Between a small motor and the brush roller of a robot vacuum, this wheel takes power from a toothed belt and passes it on to a gear. 100,000 are needed a year.

Heights are from the wheel's face on the gear side of the belt:
- Belt: GT2, 2 mm pitch, 6 wide, 110 long, at z 0.15 to 6.15. It also runs on a 16-groove pulley, centres 23.3 apart, which has a flange below and a cover above.
- Driven gear: 34 teeth, module 0.6, 20°, shift −0.35, at z −3.9 to −0.3, centres 13.8 apart.
- Fixed steel pin, 2 mm, with stops at z −4.5 and 6.3.
- About 3,450 rpm; 0.018 N·m in use, 0.088 with the roller jammed.
- Dust may get in, and nobody will oil it.

The belt's length and centres give 44 grooves, and the gear's centres give a pinion of 12 teeth. Moulding both in one piece of acetal saves a joint, and acetal runs on the steel pin without oil.

When the roller jams, the pinion's teeth carry 0.088 / 0.0036 = 24 N. Over 3.6 mm of face that is 24 / (3.6 × 0.6 × 0.3) = 37 MPa at the root, and under 8 MPa in use. The positive shift of 0.35 thickens them. Sharp corners at their roots could raise the 37 MPa by three quarters, to 65 MPa, about where acetal yields. So each root corner has a radius of 0.2, a fifth of the tooth's thickness there, which holds the rise to about 40%: 37 × 1.4 = 52 MPa. The driven gear's tips stay 0.18 off the root circle and clear it.

The rim is 6.3 wide and has no flanges, since flange and cover at the other pulley already guide the belt. That lets the grooves draw straight out of the mould.

A solid wheel would sink and run out of true, so it is hollowed from the outer face, leaving a web 1.8 thick. The web sits at the pinion's end, where the tooth force acts. The bore of 2.15 runs through all 10.6 mm, a long bearing against tilt, with 0.2 of end play.

CAD program (CadQuery, mm):

```python
"""Belt wheel. The large pulley, with the pinion that drives the roller."""

import math
import cadquery as cq

THIN = 1.6
PIN_RUN = 2.15
THIN_ROOT = THIN / 2
MODULE = 0.6
PINION = 12
SHIFT, BACKLASH = 0.35, 0.14
TOOTH_ROOT = 0.2  # radius of the corners at the teeth's roots
PLATE_T = 5
BELT_PITCH, BELT_W, BELT_Z = 2, 6, 9.2  # GT2, 55 teeth
BIG_PULLEY = 44
PULLEY_WEB = 1.8


def polar(radius, angle):
    return radius * math.cos(math.radians(angle)), radius * math.sin(math.radians(angle))


def gear(teeth, shift, height, phase=0):
    """Involute spur teeth of 20 degrees; phase is in teeth from +x."""
    pitch, pressure = MODULE * teeth / 2, math.radians(20)
    base, root, tip = pitch * math.cos(pressure), pitch - MODULE * (1.25 - shift), pitch + MODULE * (0.95 + shift)
    thick = MODULE * (math.pi / 2 + 2 * shift * math.tan(pressure)) - BACKLASH / 2

    def flank(r, tooth, side):
        roll = math.acos(min(base / r, 1))
        half = thick / (2 * pitch) + math.tan(pressure) - pressure - math.tan(roll) + roll
        return polar(r, (tooth + phase) * 360 / teeth + side * math.degrees(half))

    start = max(base, root)
    middle = 0.55 * start + 0.45 * tip
    outline = cq.Workplane("XY").moveTo(*flank(root, -1, 1))
    for k in range(teeth):
        outline = outline.lineTo(*flank(root, k, -1))
        if root < start:
            outline = outline.lineTo(*flank(start, k, -1))
        outline = (
            outline.threePointArc(flank(middle, k, -1), flank(tip, k, -1))
            .lineTo(*flank(tip, k, 1))
            .threePointArc(flank(middle, k, 1), flank(start, k, 1))
        )
        if root < start:
            outline = outline.lineTo(*flank(root, k, 1))
    return (
        outline.close()
        .extrude(height)
        .edges("|Z")
        .filter(lambda e: math.hypot(e.Center().x, e.Center().y) < root + 0.01)
        .fillet(TOOTH_ROOT)
    )


def pitch_radius(teeth):
    return teeth * BELT_PITCH / (2 * math.pi)


def pulley(teeth, height):
    """Grooves for a round-tooth belt of 2 mm pitch (GT2)."""
    r = pitch_radius(teeth) - 0.254
    grooves = cq.Workplane("XY").polarArray(r - 0.15, 0, 360, teeth).circle(0.62).extrude(height)
    return cq.Workplane("XY").circle(r).extrude(height).cut(grooves)


recess = (
    cq.Workplane("XZ")
    .polyline([(2.9, BELT_W + 0.3), (3, PULLEY_WEB), (11.2, PULLEY_WEB), (11.3, BELT_W + 0.3)])
    .close()
    .revolve(360, (0, 0, 0), (0, 1, 0))
    .faces("<Z")
    .edges()
    .fillet(THIN_ROOT)
)
bore = cq.Workplane("XY", origin=(0, 0, -10)).circle(PIN_RUN / 2).extrude(20)

wheel = (
    pulley(BIG_PULLEY, BELT_W + 0.3)
    .cut(recess)
    .union(gear(PINION, SHIFT, PLATE_T - BELT_Z - 0.1))
    .cut(bore)
    .faces("<Z")
    .edges(cq.selectors.NearestToPointSelector((0, 0, PLATE_T - BELT_Z - 0.1)))
    .chamfer(0.3)
)

result = wheel
```
